Inside the dirty-water tank of a cleaning robot, air leaves for the fan through an upright standpipe. Heights count from the underside of the tank's floor.

- The HDPE floor is 5 mm thick with a 32 mm hole, and the joint must be watertight for good.
- From below, a rubber lip made for a 28 mm bore seals inside the pipe, 12 mm up.
- On top sits a float shut-off: a 27.6 mm spigot, 10 mm long, with an O-ring 24 × 2.5. It is pulled out and pushed back by hand.
- The float shuts when the water is about 26 mm below the pipe's rim. A level switch at 211 must act first.
- The shut-off stands 22 mm above the rim, under a cap at 264.
- About 9.5 L/s of damp air; 1,200 a year.

Length is the size that matters. The float must shut above 211, so the rim has to be higher than 211 + 26 = 237. The cap allows at most 264 − 22 = 242. At 241 the switch acts about 4 mm of water before the float, and the shut-off clears the cap by 1 mm.

The pipe is HDPE like the tank, so it can be welded into the floor. It is stock pipe of 32 × 2, whose nominal 28 mm bore suits the lip seal below as it comes, and the spigot above once its top is turned out. Air moves through it at about 15 m/s.

A length is sawn off and faced on the lathe. The wall of stock pipe may run to 2.3 mm, which leaves a bore of 32 − 2 × 2.3 = 27.4, too narrow for the 27.6 spigot. So the top 12 mm of the bore is turned out to 28 in the same chucking; the rubber lip below takes the bore as it comes. The upper end gets an inside lead-in, 0.7 mm wide and 2 mm long, so that the O-ring isn't cut when the float unit goes back in. The lower end stays square.

CAD program (CadQuery, mm):

```python
"""Air pipe. It holds the float's seat so high that the level switch trips before the air stream draws the ball up."""

import cadquery as cq

PIPE_D = 32
PIPE_LONG = 241
PIPE_WALL = 2
LEAD_IN = (0.7, 2)  # for an O-ring, to ISO 3601-2: wide, long

# The half section, as (radius, z)
AIR_PIPE = [
    (PIPE_D / 2 - PIPE_WALL, 0),
    (PIPE_D / 2, 0),
    (PIPE_D / 2, PIPE_LONG),
    (PIPE_D / 2 - PIPE_WALL + LEAD_IN[0], PIPE_LONG),
    (PIPE_D / 2 - PIPE_WALL, PIPE_LONG - LEAD_IN[1]),
]

pipe = cq.Workplane("XZ").polyline(AIR_PIPE).close().revolve(360, (0, 0, 0), (0, 1, 0))

result = pipe
```
